Our crawler's wheels carry small free-turning rollers, each with a soft tread 9 mm across its crown and 3.5 mm wide. Please design the hard centre that the tread is moulded onto.

Measure from the face of the metal tab that holds the roller. A fixed stainless pin, 2.6 mm in diameter, stands out 4 mm from it and ends in a head 4.2 mm across and 0.5 mm thick. The pin is put through the roller first, and then riveted behind the tab. The middle of the tread belongs 2.65 mm above the tab, and the tread must not rub on tab or head. One roller may carry its wheel's whole 25 N, with some side thrust either way. It has to turn easily, because friction here is lost from the sideways drive. It runs in dirty water, and nobody will grease it. 2,400 a year.

With no grease and no room for a ball bearing, the core has to be its own bearing. Acetal runs on stainless steel with water as the only lubricant, and it turns cleanly from bar, so this small piece needs no mould of its own.

The bore is 2.7 mm on the 2.6 mm pin. 25 N over 2.6 × 3.8 mm is 2.5 MPa, a light load. At a friction of 0.2, turning takes 0.2 × 1.3/4.5, about 6% of the load at the tread. Side thrust rubs on the core's end faces, at a mean radius of about 1.8 mm, and adds 0.2 × 1.8/4.5, or 8% of the thrust.

A 4.4 mm boss stands toward the tab, and a 4.5 mm counterbore takes the pin's head. These two faces carry the thrust, with 0.1 mm of play at each end, and hold the tread 0.9 mm off the tab. The wall round the counterbore is only 0.5 mm, but the tread surrounds it.

The tread's seat is 5.5 mm in diameter. A rib in its middle, 6.6 mm across and 1 mm wide, keys the tread so that it can't creep off sideways.

The part in CadQuery (millimetres):

```python
"""Roller core. The roller's bearing, which water lubricates: its bore runs on the pin, and its ends on the tab and under the pin's head."""

import cadquery as cq

ROLLER_D = 9
ROLLER_W = 3.5
ROLLER_LIFT = 2.65  # from the tab to the roller's middle
PIN_HEAD = 4.2
PIN_L = 4
CORE_BORE, CORE_BOSS, CORE_RIB, ROLLER_PLAY = 2.7, 4.4, (6.6, 1), 0.1  # a roller's hard core, the rib that keys its tread, and its play at each end

CORE_R, TREAD_LOW, TREAD_HIGH, HEAD_ROOM = (ROLLER_D - ROLLER_W) / 2, ROLLER_LIFT - ROLLER_W / 2, ROLLER_LIFT + ROLLER_W / 2, PIN_HEAD + 0.3
RIB_LOW, RIB_HIGH = (ROLLER_LIFT + side * CORE_RIB[1] / 2 for side in (-1, 1))
CORE_RIM = [(CORE_R, TREAD_HIGH), (CORE_R, RIB_HIGH), (CORE_RIB[0] / 2, RIB_HIGH), (CORE_RIB[0] / 2, RIB_LOW), (CORE_R, RIB_LOW), (CORE_R, TREAD_LOW)]

core = (
    cq.Workplane("XZ")
    .polyline([(0, TREAD_HIGH), *CORE_RIM, (CORE_BOSS / 2, TREAD_LOW), (CORE_BOSS / 2, ROLLER_PLAY), (0, ROLLER_PLAY)])
    .close()
    .revolve(360, (0, 0), (0, 1))
    .faces(">Z")
    .workplane(origin=(0, 0, TREAD_HIGH))
    .cboreHole(CORE_BORE, HEAD_ROOM, TREAD_HIGH - (PIN_L - ROLLER_PLAY))
)

result = core
```
